Two of a small quadcopter's four rotors turn clockwise seen from above, and this is their propeller. Heights are from the drone's floor, on the motor's axis. The knurled steel shaft is 1.5 mm thick and ends at z = 20.7. A boss 3.4 mm across on the motor's bell ends at z = 16.4, and the bell itself, 18 mm across, at z = 16.2. The duct round it has a smallest radius of 33.5 mm, and a guard hangs at z = 29.5. Hover takes 0.29 N at about 14,400 rpm; the peak is 0.65 N and 4.3 mN·m at 21,500 rpm. Users must be able to replace it with a simple tool. The yearly need is 200,000.

The duct allows 65 mm across with at least 1 mm at the tips. Three blades of 38 mm pitch are moulded with the hub in nylon, which bends in a strike rather than cracking. They thin from 1.05 mm at the root to 0.7 mm at the tip, with a 0.25 mm trailing edge that still fills.

At peak speed a blade of about 0.2 g, centred at 19 mm, pulls with some 20 N. Over roughly 4.5 mm² at the root that is under 5 MPa. Bending by the thrust, 0.22 N a blade at 17 mm, adds about as much.

The bore is 1.47 mm, a press fit on the knurled shaft, and a central tube stops on the bell's boss. The hub's outer rim ends 1 mm above the bell, so a thin fork can lift the propeller off. The hub is cored from below to leave walls of about 1 mm.

The part in build123d (millimetres):

```python
"""Propeller A."""

from math import atan2, cos, pi, radians, sin, sqrt, tan
from build123d import *

WALL = 1.0
CAP_Z = 16.2
SHAFT_D, HUB_R, HUB_Z, HUB_TOP = 1.5, 5.5, 16.4, 21.6
HUB_BORE, PRY_GAP = 1.47, 1  # about 45 N pulls a propeller off; a fork goes under the hub's rim
PROP_R, PROP_PITCH, BLADES, TRAILING_EDGE = 32.5, 38, 3, 0.25
BLADE = [(4.6, 5.2, 19.3, 1.05), (9, 7.4, 19.1, 1.0), (15, 10.0, 18.8, 0.95), (21, 11.0, 18.6, 0.9), (27, 9.8, 18.5, 0.85), (30.5, 7.2, 18.5, 0.8), (PROP_R - 0.1, 3.4, 18.5, 0.7)]
AEROFOIL = [(0.025, 0.6), (0.1, 0.9), (0.38, 1), (0.72, 0.92), (0.9, 0.62), (1, 0)]  # share of the chord behind the nose, and of the thickness; a full section that fills
PIP_D, PIP_H = 1, 0.3  # not on this part: two pips under the hub mark propeller B, its anticlockwise twin


def outline(corners):
    """A face through (u, v) or (u, v, radius) corners."""
    with BuildSketch() as s:
        with BuildLine():
            Polyline(*[c[:2] for c in corners], close=True)
        make_face()
        for u, v, r in (c for c in corners if len(c) > 2 and c[2]):
            fillet(s.vertices().sort_by_distance((u, v, 0))[0], r)
    face = s.sketch.face()
    return face if face.normal_at().Z > 0 else -face


def turned(corners, axis=Axis.Z, arc=360, start=0):
    """The solid of revolution of (radius, height) corners."""
    plane = Plane.XZ if axis == Axis.Z else Plane.XY
    return Solid.revolve((plane * outline(corners)).rotate(axis, start), arc, axis)


def post(x, y, z0, z1, d, draft=0):
    """A round post or hole, d across at z0, which narrows toward z1 by the draft."""
    plane, h = Plane((x, y, z0), z_dir=(0, 0, 1 if z1 > z0 else -1)), abs(z1 - z0)
    return Solid.make_cone(d / 2, d / 2 - h * tan(radians(draft)), h, plane) if draft else Solid.make_cylinder(d / 2, h, plane)


def camber(r, chord, z, share):
    """A point on the middle line of an anticlockwise blade, that share of the chord behind its nose."""
    pitch = atan2(PROP_PITCH, 2 * pi * max(r, 9))
    ahead, arch = (0.5 - share) * chord, 0.16 * chord * share * (1 - share)
    return Vector(r, ahead * cos(pitch) - arch * sin(pitch), z + ahead * sin(pitch) + arch * cos(pitch))


def aerofoil(r, chord, z, thickness):
    """A round nose, and a tail that thins to the trailing edge."""
    steep = chord / (camber(r, chord, z, 0).Y - camber(r, chord, z, 1).Y)
    top, under = ([camber(r, chord, z, share) + Vector(0, 0, side * steep * (full * thickness + TRAILING_EDGE * share * (1 - full)) / 2) for share, full in AEROFOIL] for side in (1, -1))
    runs = [sqrt(share) for share, _ in AEROFOIL]
    skin = Edge.make_spline([*top[::-1], camber(r, chord, z, 0), *under], parameters=[*(-u for u in runs[::-1]), 0, *runs])
    return Wire([skin, Edge.make_line(under[-1], top[-1])])


hand = -1

blade, rim, bore = Solid.make_loft([aerofoil(*row) for row in BLADE]), CAP_Z + PRY_GAP, HUB_BORE / 2
with BuildPart() as p:
    add(turned([(0, HUB_Z), (2.5, HUB_Z), (2.5, rim), (HUB_R + 0.1, rim), (HUB_R, HUB_TOP, 0.4), (0, HUB_TOP)]))
    add([blade.rotate(Axis.Z, 360 * k / BLADES) for k in range(BLADES)])
    add(turned([(1.75, HUB_Z - 1), (HUB_R - WALL, HUB_Z - 1), (HUB_R - WALL - 0.1, HUB_TOP - WALL), (1.85, HUB_TOP - WALL)]), mode=Mode.SUBTRACT)  # cored hub
    add(turned([(0, HUB_Z), (SHAFT_D / 2 + 0.25, HUB_Z), (bore, HUB_Z + 0.4), (bore, HUB_TOP - 1), (0.9, HUB_TOP - 1), (0.9, HUB_TOP), (0, HUB_TOP)]), mode=Mode.SUBTRACT)  # pressed on a knurled 1.5 mm shaft, down to the bell's boss
    if hand < 0:
        mirror(about=Plane.XZ, mode=Mode.REPLACE)
    else:
        add([post(0, y, HUB_TOP - WALL + 0.1, HUB_TOP - WALL - PIP_H, PIP_D, 10) for y in (-3.1, 3.1)])

result = p.part
```
